Soft feet are wanted for the ends of a drone's landing skids. Each skid is a straight carbon tube, 16 mm outside, and its axis must run 15 mm above level ground. Measure from the tube's end: a thin end plug, 15.6 mm across, adds 1 mm there, and at the front a folding arm passes close over the skid beyond 55 mm, so stay short of that. At the rear the folding arm's rubber bumper swings over the foot's own place, about 15.4 mm above the tube's axis. The foot must grip wet roofs and take up to 141 N when one end lands first. It must stay on without tools or glue, yet be replaceable by the crew. Expect sun, rain, oil-free dirt and frost. Four per drone make 600 a year.

Sun, rain and frost point to EPDM, and 600 a year of one simple shape repay a small mould.

The axis height sets the outside at 30 mm. The bore is 15.2 mm, so the rubber stretches by 0.8 mm, about 5%, on the 16 mm tube. That holds it by friction, and a crew can still twist it off. The bore runs right through, formed by a mandrel, so the foot can pass over the end plug.

A wall of 7.4 mm cushions the tube over 44 mm of length, well short of the front arm. The rear arm's bumper swings right over the foot. Stretched on the tube, the rubber reaches 15.2 mm from the axis, so only about 0.2 mm is left: the outside must not grow, and rubber may brush rubber there as the arm folds. Two grooves round the outside, 1.6 mm deep, give the tread edges that bite on wet surfaces. The outer ends are rounded to 3 mm so that they do not catch when the drone slides on landing.

The part in CadQuery (millimetres):

```python
"""Foot. z runs outward along the skid, from the foot's inner end, 43 mm in from the tube's end."""

import cadquery as cq

SKID_D = 16  # carbon tube 16 x 14
FOOT_D = 30
FOOT_L = 44
FOOT_GROOVES = (15, 28)
FOOT_GRIP = 0.8

r, bore = FOOT_D / 2, (SKID_D - FOOT_GRIP) / 2
grooves = [p for z in FOOT_GROOVES for p in ((r, z - 1.6), (r - 1.6, z - 0.7), (r - 1.6, z + 0.7), (r, z + 1.6))]

# Radius and height, revolved about z
foot = (
    cq.Workplane("XZ")
    .polyline([(bore, 0), (r, 0), *grooves, (r, FOOT_L), (bore, FOOT_L)])
    .close()
    .revolve(360, (0, 0), (0, 1))
)

# Groove lips, then the outer rims of both ends
foot = foot.faces("%CONE").edges(cq.selectors.RadiusNthSelector(-1)).fillet(0.8)
foot = foot.faces("<Z or >Z").edges(cq.selectors.RadiusNthSelector(-1)).fillet(3)

result = foot
```
